- Contact on a mobile robot that takes charging current from its dock: 29.4 V, 7 A, for over five hours a day.
- The dock presses a sprung copper bar on it, 50 long and 10 high, with a rounded nose. It meets the pad squarely, once or more each day.
- Seat: a flat plastic face. Datum: pad centre. Two M3 threaded inserts lie at ±21 along its length; the lead arrives through an 8 hole at 8 from the centre and must be joined to the pad's back.
- The next pad, of opposite polarity, lies 40 away, centre to centre.
- The outer face stands 3 proud of the seat, and nothing may stand proud of it.
- Damp air with traces of disinfectant.
- Two per robot: 400 a year.

Seven amps is little for a solid strip, so wear, corrosion and the screws decide this part. I take brass: it conducts well enough, takes solder for the lead, and is harder than the copper bar that rubs on it. It is laser-cut from 3 mm sheet, countersunk and tumbled, then plated with 8 µm of nickel against disinfectant. At 60 × 12 mm it covers the bar with 5 mm to spare at each end and 1 mm above and below. It leaves 28 mm of plastic to the other pad. The screws lie under the bar's path, so their heads must not stand out. The countersinks are 6.8 mm wide and 1.7 mm deep, which brings M3 heads just below the face and leaves 1.3 mm of straight hole beneath. The corners are rounded to 3 mm.

The part in build123d (millimetres):

```python
"""Charging pad."""

from build123d import *

PAD = (60, 12, 3)
PAD_SCREW = 21
CLEAR = {3: 3.4, 4: 4.5, 5: 5.5, 6: 6.6}  # clearance holes
SINK = {3: 6.8, 5: 11.3}  # countersinks for ISO 10642
UNDER = (Align.CENTER, Align.CENTER, Align.MAX)
CUT = Mode.SUBTRACT


def bore(places, d, depth, above=0):
    """Holes in the part that is being built, down the z axis of each place."""
    with Locations(*places), Locations((0, 0, above)):
        Cylinder(d / 2, depth + above, align=UNDER, mode=CUT)


def sink(places, size):
    with Locations(*places):
        Cone(CLEAR[size] / 2, SINK[size] / 2, (SINK[size] - CLEAR[size]) / 2, align=UNDER, mode=CUT)


places = [(0, y, 0) for y in (-PAD_SCREW, PAD_SCREW)]
with BuildPart() as part:
    with BuildSketch():
        RectangleRounded(PAD[1], PAD[0], 3)
    extrude(amount=-PAD[2])
    bore(places, CLEAR[3], PAD[2])
    sink(places, 3)

result = part.part
```
